Please cover the front of a glue robot's moving head, where a slide, belt and small motor travel up and down. 200 a year.

Datum: rear face of the head plate, on the head's centre line, level with the underside of the head's floor; z up, mm.
- The head plate is 81 wide and 288.5 high from datum to top. Each side edge has M3 threads 5 in front of the rear face, at z 12, 122 and 240.
- A 4 mm floor closes the bottom. Its front edge is 99.5 forward.
- The moving motor sweeps out to 39.7 right of centre and 98.2 forward, up to z 268.

Fingers and glue must stay out, and a fitter should remove the cover from the front. Our brake folds facing walls only to four fifths of their spacing. No load except knocks.

What moves inside sets the size. At 84 mm wide in 1.2 mm sheet, the cover passes the motor with 1.1 mm to spare at the right, and 101 mm of depth leaves 1.6 mm in front of it. The sides also clear the head plate by 0.3 mm each, for powder and bend scatter.

Two walls 101 mm deep and 84 mm apart cannot be folded on this brake. I fold the front, right side and top from one blank and leave an 8 mm lip on the left, where a flat side plate is welded on. The lip puts the seam on the flat side, away from the front corner.

Bottom and rear stay open. The floor closes the one, reaching 1 mm above the cover's lower edge, and the head plate closes the other.

Three 3.4 mm holes in the right wall meet the plate's edge threads. With the side screws out, the cover slides forward. DC01 suits folding and welding, and powder coat follows.

The model, in FreeCAD:

```python
"""Head cover. Its origin lies on the front face, at the lower edge on the centre line: 101 in front of the brief's datum and 1 below it; y runs to the rear.
In the machine's sizes, which the code uses, that datum lies at y = 66, z = 458."""

import math
import FreeCAD as App
import Part
from FreeCAD import Vector

UP = Vector(0, 0, 1)
LEFT = Vector(-1, 0, 0)
RIGHT = Vector(1, 0, 0)
SIDES = (-1, 1)
CLEARANCE = {3: 3.4, 4: 4.5, 5: 5.5, 6: 6.6}
THIN = 1.2
SEAM = 0.2
HEAD_W = 84
HEAD_FRONT = -35
HEAD_BACK = 66
HEAD_Z = (457, 748)
WELD_LIP = 8
HEAD_PLATE_T = 10
HEAD_FACE = HEAD_BACK - HEAD_PLATE_T
HEAD_SCREW_Z = (470, 580, 698)


def at_x(x, points):
    return [Vector(x, y, z) for y, z in points]


def both(half, middle=0):
    return middle - half, middle + half


def block(xs, ys, zs):
    size = [abs(b - a) for a, b in (xs, ys, zs)]
    return Part.makeBox(*size, Vector(min(xs), min(ys), min(zs)))


def bend(start, end, back, up, t):
    """A right-angle bend whose outside corner runs from start to end: back points along the sheet it leaves, up along its leg."""
    knee = 2 * t
    centre = start + (back + up) * knee
    middle = (back + up) * math.sqrt(0.5)
    outer = Part.Arc(centre - back * knee, centre - middle * knee, centre - up * knee)
    inner = Part.Arc(centre - up * t, centre - middle * t, centre - back * t)
    section = Part.Wire([
        outer.toShape(),
        Part.LineSegment(centre - up * knee, centre - up * t).toShape(),
        inner.toShape(),
        Part.LineSegment(centre - back * t, centre - back * knee).toShape(),
    ])
    return Part.Face(section).extrude(end - start)


def tray(xs, ys, t, x_walls=(0, 0), y_walls=(0, 0)):
    """A sheet on z = 0 with walls of these heights folded up; the walls across y stand between the others."""
    knee = 2 * t

    def inset(span, walls, by):
        return [v - s * by * bool(wall) for s, v, wall in zip(SIDES, span, walls)]

    sheet = block(inset(xs, x_walls, knee), inset(ys, y_walls, knee), (0, t))
    folds = []
    for s, x, wall in zip(SIDES, xs, x_walls):
        if wall:
            y0, y1 = inset(ys, y_walls, knee + t)
            folds.append(bend(Vector(x, y0, 0), Vector(x, y1, 0), Vector(-s, 0, 0), UP, t))
            folds.append(block((x, x - s * t), ys, (knee, wall)))
    for s, y, wall in zip(SIDES, ys, y_walls):
        if wall:
            x0, x1 = inset(xs, x_walls, knee + t)
            folds.append(bend(Vector(x0, y, 0), Vector(x1, y, 0), Vector(0, -s, 0), UP, t))
            folds.append(block(inset(xs, x_walls, t + SEAM), (y, y - s * t), (knee, wall)))
    return sheet.multiFuse(folds).removeSplitter()


HEAD_PLATE_MID = HEAD_FACE + HEAD_PLATE_T / 2
HEAD_SCREWS = [(HEAD_PLATE_MID, z) for z in HEAD_SCREW_Z]
COVER_AT = Vector(0, HEAD_FRONT, HEAD_Z[0])


def make_head_cover():
    depth = HEAD_BACK - HEAD_FRONT
    cover = tray(both(HEAD_W / 2), (-HEAD_Z[1], -HEAD_Z[0]), THIN, (WELD_LIP, depth), (depth, 0))  # too deep for the brake in one piece: the left side is welded on
    upright = App.Placement(Vector(0, HEAD_FRONT, 0), App.Rotation(RIGHT, -90))
    cover = cover.transformed(upright.toMatrix())
    for point in at_x(HEAD_W / 2, HEAD_SCREWS):
        cover = cover.cut(Part.makeCylinder(CLEARANCE[3] / 2, THIN, point, LEFT))
    return cover.translated(COVER_AT * -1)


result = make_head_cover()
Part.show(result)
```
